A stereo depth camera looks out of a robot's tower through a slot and needs a clean, closed front. The camera works in the infrared; people should see only a black slot.

The shell round the slot is 3 mm thick, with an inside radius of 257 mm about an upright axis. The slot is 108 mm wide and 19 mm high, with round ends. The camera is fixed to the frame behind. At its closest point it leaves 3.3 mm behind the shell's inner face, and the shell slides on past it from the front. The window stays with the shell, and its outside is wiped with disinfectant. Nothing presses on it but a finger. Make 120 a year.

Infrared-clear acrylic looks black and lets the camera see, so the material follows from the job. The window is glued behind the slot, where no edge shows and a finger's push meets a wide lap.

The sheet is 2 mm thick. With a 0.1 mm glue line it takes 2.1 of the 3.3 mm behind the shell, so the camera passes free; 3 mm sheet would leave only 0.2 mm.

The blank is a plain rectangle, laser-cut and bent hot over a form to an outside radius of 256.9 mm. A flat window would touch the curved shell only at its ends. It spans 30° of the shell, about 133 mm across, and is 40 mm high. That laps the slot by some 12 mm at the ends and 10.5 mm above and below, which is room for the glue to stay out of the camera's view.

Cutting and bending leave stress in acrylic, and alcohol then crazes it and clouds the camera's view. So each window is annealed on its form after bending, two hours at 80 °C, and cooled slowly before it is glued. Alcohol still attacks annealed acrylic in time, so the robot's cleaning instructions must call for a disinfectant without it.

The model, in build123d:

```python
"""Depth window, where it stands in the robot: the origin is on the shell's axis at floor level, and the front is -Y."""

from build123d import *

R = 260  # outside radius of the shell
WALL = 3
BOND = 0.1
INNER = R - WALL
SLOT_Z = 511


def hoop_of(outer, inner, z0, z1, half_angle=90):
    """Part of a ring about the shell's axis, centred on the front."""
    with BuildPart(mode=Mode.PRIVATE) as ring:
        with BuildSketch(Plane.XZ.rotated((0, 0, -90 - half_angle))):
            Polygon((inner, z0), (outer, z0), (outer, z1), (inner, z1), align=None)
        revolve(axis=Axis.Z, revolution_arc=2 * half_angle)
    return ring.part


WINDOW_ANGLE, WINDOW_H, WINDOW_T = 15, 40, 2

with BuildPart() as window:
    add(hoop_of(INNER - BOND, INNER - BOND - WINDOW_T, SLOT_Z - WINDOW_H / 2, SLOT_Z + WINDOW_H / 2, WINDOW_ANGLE))

result = window.part
```
